- Holds the two sprung handles of a hand tool together in its tray; swung aside by a finger, it stays on the tool.
- Datum: its hinge axis, across the fixed handle. The handle is 25 mm wide there, with 2.5 mm holes, under a soft cover 29 mm wide whose holes are 1.6 mm and should grip the loop.
- The seat is a groove 2.8 mm wide over the back of the other handle. Its floor lies 40.6 mm above the hinge and 4.6 mm toward the tool's head. That handle is 26.4 mm wide, its back edges rounded at about 8 mm.
- The springs pull with about 10 N at the seat. The loop should not rattle.
- It goes on last, over the finished cover, without tools.
- Damp sites. 30,000 a year.

Fitting loads this piece harder than use does. Its ends reach to 9 mm from the middle, 3.5 mm into the handle, so each must spring out 5.5 mm to pass the cover. In 2 mm wire that bends the upper corners to about 1,100 MPa. Stainless spring wire, grade 301, takes this and needs no plating; 3 mm wire would reach about 1,650 MPa.

Wire of 2 mm also turns freely in the handle's holes and is pinched by the cover's smaller ones.

The loop is one bent length. Its legs stand 32 mm apart on centres, which leaves 0.5 mm beside the cover. From 36 mm up they lean inward to a crossbar, following the rounded back of the other handle. The bar's centre is 41.3 mm above the hinge and 4.5 mm toward the head. This makes the loop about 0.3 mm short of the groove's floor, so the soft grip gives a little and keeps it taut. All bends have a 2 mm inside radius, one wire thickness.

The model, in OpenSCAD:

```openscad
// Lock loop.

$fn = 96;

LOOP_WIRE = 2;
LOOP_KINK = 36;
LOOP_TOP = [-4.5, 41.3];
LOOP_BEND_R = 3;
LOOP_HALF = 16;
LOOP_TOP_HALF = 10;
LOOP_END = 9;

BEND_STEPS = 24;

function unit(v) = v / norm(v);

function loop_corners() =
    let (half = [
        [0, LOOP_END, 0],
        [0, LOOP_HALF, 0],
        [0, LOOP_HALF, LOOP_KINK],
        [LOOP_TOP[0], LOOP_TOP_HALF, LOOP_TOP[1]]
    ])
    concat(half, [for (i = [len(half) - 1 : -1 : 0]) [half[i][0], -half[i][1], half[i][2]]]);

// Stations [point, direction] along the arc that rounds corner b between a and c
function bend(a, b, c, r) =
    let (
        u = unit(b - a),
        v = unit(c - b),
        turn = acos(u * v),
        inward = unit(v - u * (u * v)),
        start = b - u * r * tan(turn / 2)
    )
    [for (i = [0 : BEND_STEPS])
        let (t = turn * i / BEND_STEPS)
        [start + r * (u * sin(t) + inward * (1 - cos(t))), u * cos(t) + inward * sin(t)]];

function rounded_path(p, r) =
    let (last = len(p) - 1)
    concat(
        [[p[0], unit(p[1] - p[0])]],
        [for (i = [1 : last - 1]) each bend(p[i - 1], p[i], p[i + 1], r)],
        [[p[last], unit(p[last] - p[last - 1])]]
    );

// Circle of radius r around a station; the path never runs along x
function ring(station, r) =
    let (
        dir = station[1],
        e = unit([1, 0, 0] - dir * dir[0]),
        f = cross(dir, e)
    )
    [for (j = [0 : $fn - 1])
        let (a = 360 * j / $fn)
        station[0] + r * (e * cos(a) + f * sin(a))];

module wire(path, d) {
    n = $fn;
    last = len(path) - 1;
    points = [for (s = path) each ring(s, d / 2)];
    sides = [for (i = [0 : last - 1], j = [0 : n - 1])
        let (
            k = (j + 1) % n,
            a = i * n + j,
            b = i * n + k,
            c = (i + 1) * n + k,
            e = (i + 1) * n + j
        )
        each [[a, e, c], [a, c, b]]];
    ends = [
        [for (j = [0 : n - 1]) j],
        [for (j = [n - 1 : -1 : 0]) last * n + j]
    ];
    polyhedron(points = points, faces = concat(sides, ends), convexity = 6);
}

path = rounded_path(loop_corners(), LOOP_BEND_R);

wire(path, LOOP_WIRE);
```
